A winch's load brake needs the cam that turns back-driving torque into clamping force. Use the ball-side face as datum.

Facing it is a hub on the worm shaft, with two 12 mm balls on a 38 mm radius. They roll in level tracks 50° long and 5.5 deep, and with the brake off the hub's face stands 1 mm from the datum. The cam must move away from the hub by 2.5 mm as the balls roll. It turns freely on a 22 mm shaft that ends 39 mm behind the datum face.

From 10 mm behind the datum come two friction discs, 104 across and 6.35 thick, with a fixed plate 9.2 thick between them. The discs turn with the cam but slide along it as they wear. Each has twelve half-round lugs of 3.7 mm radius pointing inward on a 48 mm circle. The fixed plate's bore is 60 and the next plate's is 50.

The clamping force is 8.6 kN and the torque 130 N m, in gear oil. Some winches wind the other way, and we want one cam for both. 400 a year.

Balls under 4.3 kN each need a hard surface, so the cam is 16MnCr5, case-hardened to 60 HRC and ground.

It is a 104 mm plate, 10 thick, with a boss behind it. Two ramps on the 38 mm radius run over 50° and rise from 5.5 deep to 3 deep, which gives the 2.5 mm. They are cut with a 12.7 mm ball cutter, a little larger than the balls, so that these roll without wedging. A second pair of ramps slopes the opposite way for winches that wind in reverse. Even the deepest point leaves 4.5 mm of steel.

The boss is 48 across and 23 long, just more than the 21.9 of discs and plate. Twelve half-round flutes of 4 mm radius take the lugs with 0.3 play, so both discs are driven yet free to slide. The 22.3 bore turns on the shaft.

CAD program (FreeCAD, mm):

```python
"""Cam plate. The fluted boss drives both discs. The second pair of ramps serves a rope that is wound the other way."""

import FreeCAD as App
import Part
from FreeCAD import Vector

FLUTE_D = 12.7
PACK_D = 104
PACK_BORE = 22.3
CAM_T = 10
RAMP_R = 38
RAMP_ARC = 50
RAMP_RISE = 2.5
RAMP_DEPTH = 5.5
CAM_BOSS_D = 48
CAM_BOSS_L = 23
DISC_LUGS = 12
LUG_W = 8


def groove(path, radius):
    """What a ball cutter takes away along a path."""
    up = Vector(0, 0, 1)
    first, last = path.ParameterRange

    def across(t, sign):
        normal = path.tangentAt(t) * sign
        return App.Placement(path.valueAt(t), App.Rotation(up, Vector(), normal, "ZXY"))

    circle = Part.makeCircle(radius)
    circle.Placement = across(first, 1)
    run = Part.Wire([path]).makePipeShell([Part.Wire([circle])], True, True)
    caps = []
    for t, sign in ((first, -1), (last, 1)):
        cap = Part.makeSphere(radius, Vector(), up, 0, 90, 360)
        cap.Placement = across(t, sign)
        caps.append(cap)
    return [run, *caps]


RAMP_LEAD = RAMP_RISE * 360 / RAMP_ARC
RAMP_TURNS, SPARE_TURNS, TRACK_MIDDLE = (90, 270), (90 - 40, 270 - 40), Vector(0, 0, FLUTE_D / 2 - RAMP_DEPTH)

bottom = Vector(0, 0, -CAM_T - CAM_BOSS_L)
disc = Part.makeCylinder(PACK_D / 2, CAM_T, Vector(0, 0, -CAM_T))
boss = Part.makeCylinder(CAM_BOSS_D / 2, CAM_BOSS_L, bottom)
bore = Part.makeCylinder(PACK_BORE / 2, CAM_T + CAM_BOSS_L, bottom)
cam = disc.fuse(boss).cut(bore)

flute = Part.makeCylinder(LUG_W / 2, CAM_BOSS_L, bottom + Vector(CAM_BOSS_D / 2, 0, 0))
flutes = [flute.rotated(Vector(), Vector(0, 0, 1), i * 360 / DISC_LUGS) for i in range(DISC_LUGS)]
cam = cam.cut(flutes).removeSplitter()

for turns, lefthand in ((RAMP_TURNS, False), (SPARE_TURNS, True)):
    ramp = Part.makeHelix(RAMP_LEAD, RAMP_RISE, RAMP_R, 0, lefthand).translated(TRACK_MIDDLE)
    cutters = groove(ramp.Edges[0], FLUTE_D / 2)
    for turn in turns:
        for cutter in cutters:
            cam = cam.cut(cutter.rotated(Vector(), Vector(0, 0, 1), turn))

result = cam.removeSplitter()
Part.show(result)
```
